Drive wheel body for a small floor robot, two per robot, 100,000 a year. A soft tyre, 68 outside and 16 wide, will be moulded onto it and wants 4 mm of rubber.

Measure from the wheel's mid-plane, positive toward the gear case.
- Drive: a hexagon stub, 8 across flats, from +5 to -2.7, narrowing 0.55° a side toward its end. The end has a hole for a 2.9 mm thread-forming screw with a head 2.4 high.
- At +5 the wheel must bear on a ball bearing's inner ring, 12.9 outside, and on nothing else.
- The bearing's housing, 23 in diameter with a 16.4 bore, reaches in to +3.5.
- A chassis wall stands at -10.8.
- The gear case's face stands at +9. A boss on it, 5.6 across and 23.2 from the wheel's axis, reaches in to +7.9.

The wheel carries 17 N and sees 0.8 N m at peak, in both directions, on carpet and damp floors.

The rim is 60 mm across, which leaves the tyre its 4 mm. It falls to 59 mm at both edges; that slope is the draft for a mould that parts at the mid-plane, and it helps to key the rubber. ABS is stiff enough and bonds with suitable TPE grades. The gate is on the rim, where the tyre covers it.

A 2 mm web joins rim and hub, so the gear-case side is an open dish that clears the bearing's housing by 2.5 mm. Six ribs of 1.4 mm stiffen the other side.

The hub is 12.6 mm across, so it passes the housing's bore and bears on the inner ring alone. Its socket has the stub's taper with 0.05 mm on each flat, and is 0.3 mm deeper than the stub: the screw clamps the wheel to the bearing, not to the stub's end. The screw head ends 0.6 mm inside the wheel's face.

CAD program (FreeCAD, mm):

```python
"""Wheel. z points toward the gear case, from its face: z = 0 is the brief's +9, and the wheel's mid-plane lies at z = -9."""

import math

import FreeCAD as App
import Part
from FreeCAD import Vector

WALL = 2
DRAFT = 0.75
CORNER_R = 1
CLEAR = 3.2
WHEEL_W = 16
RIM_D = 60
HEX = 8
HUB_END = -12


def inset(start, end, draft):
    return abs(end - start) * math.tan(math.radians(draft))


def rect(x0, x1, y0, y1, z):
    return Part.makePolygon([Vector(x0, y0, z), Vector(x1, y0, z), Vector(x1, y1, z), Vector(x0, y1, z), Vector(x0, y0, z)])


def polygon(flats, sides, z):
    r = flats / 2 / math.cos(math.pi / sides)
    points = [Vector(r * math.cos(2 * math.pi * i / sides), r * math.sin(2 * math.pi * i / sides), z) for i in range(sides)]
    return Part.makePolygon(points + points[:1])


def disc(d, start, end, draft=DRAFT):
    """A round boss or pocket from start to end. It narrows on its way by the draft."""
    return Part.makeCone(d / 2, d / 2 - inset(start, end, draft), abs(end - start), Vector(0, 0, start), Vector(0, 0, end - start))


def edges_at(shape, z):
    return [e for e in shape.Edges if isinstance(e.Curve, Part.Circle) and abs(e.CenterOfMass.z - z) < 0.001]


def turned(*profile):
    """The profile (radius, z) revolved about the z axis. Its seam lies toward +y."""
    points = [Vector(0, r, z) for r, z in profile]
    face = Part.Face(Part.makePolygon(points + points[:1]))
    return face.revolve(Vector(0, 0, 0), Vector(0, 0, 1), 360)


def rim_profile():
    middle, half = -1 - WHEEL_W / 2, WHEEL_W / 2
    return [(RIM_D / 2 - 0.5, middle - half), (RIM_D / 2, middle), (RIM_D / 2 - 0.5, middle + half)]


low, middle, high = (z for _, z in rim_profile())
wheel = turned((0, low), *rim_profile(), (0, high))
wheel = wheel.cut(disc(RIM_D - 4.4, high, middle + 1))
wheel = wheel.cut(disc(RIM_D - 4.4, low, middle - 1))
wheel = wheel.fuse(disc(12.6, middle, -4)).removeSplitter()
wheel = wheel.fuse(disc(12.6, middle, HUB_END - WALL)).removeSplitter()
wheel = wheel.makeFillet(CORNER_R, edges_at(wheel, middle + 1) + edges_at(wheel, middle - 1))

rib_end = HUB_END - WALL + 0.3
t = inset(middle, rib_end, DRAFT)
rib = Part.makeLoft([
    rect(5.5, RIM_D / 2 - 1.5, -0.7, 0.7, middle),
    rect(5.5 + t, RIM_D / 2 - 1.5 - t, -0.7 + t, 0.7 - t, rib_end),
], True, True)
ribs = [rib.rotated(Vector(0, 0, 0), Vector(0, 0, 1), 60 * i) for i in range(6)]
wheel = wheel.fuse(ribs).removeSplitter()

hex_pocket = Part.makeLoft([
    polygon(HEX + 0.1, 6, -4),
    polygon(HEX + 0.1 - 2 * inset(-4, HUB_END, 0.55), 6, HUB_END),
], True, True)
wheel = wheel.cut(hex_pocket)
wheel = wheel.cut(Part.makeCylinder(CLEAR / 2, WALL + 2, Vector(0, 0, HUB_END - WALL - 1)))

result = wheel
Part.show(result)
```
